- Long wall of a wooden display box, 120 mm long and 88 mm high outside. Two per box, 1,200 a year.
- Datum: centre of the wall's outline; x along it, y up.
- Lid and floor are 6 mm thick. Each has a notch at x = 0, 28.2 mm wide and at least 6 mm deep, for this wall to show through.
- The end walls are 6 mm thick, each with a notch 16.2 mm high at y = 0.
- Lid and end walls are fixed for good with 1 mm pins, 12 mm long, driven through their 6 mm thickness: from above at x = ±24 and ±46, and from each end at y = ±24. All enter at mid-thickness of this wall.
- The floor must stay removable.
- Load: the box is handled and lifted, 350 g in all. Heated rooms; the outer face is on show.

Four neighbours meet this wall, three glued and one loose. Routed 6 mm walnut suits that: every joint is cut in the outline, from one flat setting.

The core is 108 x 76 mm. From it stand tabs 6 mm long, 28 mm wide at top and bottom and 16 mm high at each end. They fill the neighbours' notches with 0.2 mm to spare and keep the box square while it dries. The inside corners have 1.5 mm reliefs, because a round cutter can't leave them sharp.

Eight pilot holes, 0.8 mm in diameter and 7.5 mm deep, are drilled into the edges: four on top and two at each end. They are narrower than the 1 mm pins, so the pins grip, and deeper than the 6 mm of pin that enters, so the tips don't split the wood. There are none along the bottom edge, since the floor has to come out. The tabs' ends are rounded to 1.5 mm along the outer face; the core's edges stay square, to meet the neighbours flush.

CAD program (build123d, mm):

```python
"""Side panel."""

from build123d import *

BOX_L = 120
BOX_H = 88
PANEL = 6
EDGE_R = 1.5
SIDE_TAB = 28
CORNER_TAB = 16
RELIEF_D = 1.5  # drilled relief in the inside corners of the tab joints
NAIL_D = 1
NAIL_PILOT, NAIL_PILOT_DEPTH = 0.8, 7.5
SIDE_NAILS_Y = (-46, -24, 24, 46)
END_NAILS = (-24, 24)  # heights of the end pins, from the middle of the wall
UP = (Align.CENTER, Align.CENTER, Align.MIN)


def fourfold(quarter):
    """An anticlockwise outline from the corners of its first quarter."""
    half = quarter + [(-x, y) for x, y in reversed(quarter)]
    return half + [(-x, -y) for x, y in half]


def reliefs(outline):
    """Centres of the holes that clear an outline's inside corners."""
    spots = []
    for before, corner, after in zip(outline[-1:] + outline, outline, outline[1:] + outline[:1]):
        back, on = (Vector(before) - Vector(corner)).normalized(), (Vector(after) - Vector(corner)).normalized()
        if back.cross(on).Z > 0:
            spot = Vector(corner) + (back + on).normalized() * (RELIEF_D / 2 - 0.02)
            spots.append((spot.X, spot.Y))
    return spots


HALF_L = BOX_L / 2
HALF_H = BOX_H / 2
SIDE_OUTLINE = fourfold([(HALF_L, CORNER_TAB / 2), (HALF_L - PANEL, CORNER_TAB / 2), (HALF_L - PANEL, HALF_H - PANEL), (SIDE_TAB / 2, HALF_H - PANEL), (SIDE_TAB / 2, HALF_H)])
SIDE_PILOTS = [((x, HALF_H - PANEL, PANEL / 2), (0, -1, 0)) for x in SIDE_NAILS_Y]
SIDE_PILOTS += [((side * (HALF_L - PANEL), y, PANEL / 2), (-side, 0, 0)) for side in (-1, 1) for y in END_NAILS]
width = BOX_L
length = BOX_H
outline = SIDE_OUTLINE
nails = ()
pilots = SIDE_PILOTS

with BuildPart() as board:
    Box(width, length, PANEL, align=UP)
    fillet(board.edges().filter_by(Axis.Z) + board.edges().group_by(Axis.Z)[-1], EDGE_R)
    with BuildSketch():
        Rectangle(width + PANEL, length + PANEL)
        Polygon(*outline, align=None, mode=Mode.SUBTRACT)
        with Locations(*reliefs(outline)):
            Circle(RELIEF_D / 2)
    extrude(amount=PANEL, mode=Mode.SUBTRACT)
    for spot in nails:
        with Locations(spot):
            Cylinder(NAIL_D / 2, PANEL, align=UP, mode=Mode.SUBTRACT)
    for mouth, way in pilots:
        with Locations(Plane(mouth, z_dir=way)):
            Cylinder(NAIL_PILOT / 2, NAIL_PILOT_DEPTH, align=UP, mode=Mode.SUBTRACT)

result = board.part
```
